A shaft is needed to carry the elbow's torque from a rope drum, through a hollow shaft, to a crank. There are two in a robot, so 100 a year.

Measure along the axis from the outer face of the small bearing, positive toward the crank. That bearing (17 x 26 x 7 mm) fills 0 to 7, a second one (17 x 40 x 12) 59 to 71. Between them the bore is 22 mm. The crank's hub follows from 71 to 83, with a 15 mm bore, chamfered 0.4 mm, and a 5 mm key; its rod pulls at 92. The drum centres by a recess of 40 mm, 2 mm deep, whose floor lies at -24. It has holes for four M4 screws and two 4 mm dowels on a 33 mm circle. The dowels lie opposite each other, midway between screws, and the crank's key a quarter turn from them. Another drum leaves only a 22.8 mm hole down to -6, and its screw heads reach to -10. Worst case is 26 N m, with 2.5 kN from the rod. The drive is rated for a lasting 15 N m. It reverses constantly, and play would be felt at the tip.

The rod pulls outside the bearings, so the weak section is the 15 mm crank seat where its keyway starts. There 2.5 kN x 19.5 mm is 49 N m. On the 259 mm³ that the keyway leaves, this is about 190 MPa of bending, and some 200 MPa with the torque. Where the load reverses, the keyway's end about doubles that, to 400 MPa in the worst case and 230 at the drive's lasting 15 N m. Stainless 303 stands 240 at best, so I turn the shaft from 42CrMo4, quenched and tempered to 900 MPa. As turned it stands about 350: enough for lasting use and for a worst case now and then, but not for one at every stroke. At the corner from 17 to 15 mm, close to the keyway, the worst case bends the shaft with 160 MPa, which a sharp corner would more than double. It has a 0.3 mm radius, which the chamfer in the crank's bore clears. Even this about doubles the bending stress, to some 320 MPa, but that is less than at the keyway's end.

A 40 mm flange, 8 mm thick, fits the drum's recess. A 19 mm neck takes it clear of the other drum and its screw heads. The neck's end bears on the small bearing. A 17 mm journal runs through both bearings, and the crank, held by a circlip in a 14.3 mm groove, bears on the large one. The shaft is thus located both ways. But its 14.98 mm seat alone would leave the crank 0.02 mm of play, which the reversing rod would carry to the tip. I therefore have crank and key bonded to the shaft with retaining compound, kept off the bearing. It takes heat to get the crank off again, after which the large bearing must be renewed.

Four M4 screws clamp the drum. The two dowels carry torque without play, because their holes are drilled and reamed through the drum's. They are reamed to 4 mm H7, since a press fit at 3.97 mm would be 0.03 to 0.04 mm too tight for a standard dowel in steel. Shaft and drum then stay a pair.

CAD program (CadQuery, mm):

```python
"""Elbow drive shaft."""

import cadquery as cq

ROPE_DRUM_Y = (-1, -25)
CRANK_Y = (69, 80)
DOWEL_HOLE = 4  # H7, reamed through the drum's holes
TIGHT = 0.005


CRANK_END = [(7.49, CRANK_Y[1]), (7.15, CRANK_Y[1]), (7.15, CRANK_Y[1] + 1.1), (7.49, CRANK_Y[1] + 1.1)]  # DIN 471 15; crank and key are bonded on the seat


def make_elbow_drive_shaft():
    """Runs inside the hollow shaft, from the elbow's rope drum to the crank. Z points to the crank; the small bearing's outer face, from which the brief measures, lies at z = -3."""
    face = ROPE_DRUM_Y[1] - 2
    shoulder = CRANK_Y[0] - 1
    end = CRANK_Y[1] + 2.6
    edge = 0.3  # lead-in chamfer

    shaft = (
        cq.Workplane("XZ")
        .moveTo(0, face)
        .lineTo(20 - edge, face)
        .lineTo(20, face + edge)
        .lineTo(20, face + 8 - edge)
        .lineTo(20 - edge, face + 8)
        .lineTo(9.5, face + 8)
        .lineTo(9.5, -3 - edge)
        .lineTo(9.5 - edge, -3)
        .lineTo(8.5 + TIGHT, -3)
        .lineTo(8.5 + TIGHT, shoulder - edge)
        .lineTo(8.5 + TIGHT - edge, shoulder)
        .lineTo(7.49 + 0.3, shoulder)
        .tangentArcPoint((7.49, shoulder + 0.3), relative=False)  # the corner beside the keyway; the crank's bore has a chamfer of 0.4
        .polyline(CRANK_END, includeCurrent=True)
        .lineTo(7.49, end - edge)
        .lineTo(7.49 - edge, end)
        .lineTo(0, end)
        .close()
        .revolve(360, (0, 0, 0), (0, 1, 0))
    )

    flange = cq.Workplane("XY", origin=(0, 0, face))
    threads = flange.polarArray(16.5, 45, 360, 4).circle(4 / 2).extrude(8)
    dowels = flange.pushPoints([(0, 16.5), (0, -16.5)]).circle(DOWEL_HOLE / 2).extrude(8)

    z0, z1 = CRANK_Y[0] + 0.5, CRANK_Y[1] + 8
    keyseat = (
        cq.Workplane("YZ", origin=(7.5 - 3, 0, 0))
        .center(0, (z0 + z1) / 2)
        .rect(5, z1 - z0)
        .extrude(3 + 1)
        .edges("|X")
        .fillet(5 / 2 - 0.01)
    )

    return shaft.cut(threads).cut(dowels).cut(keyseat)


result = make_elbow_drive_shaft()
```
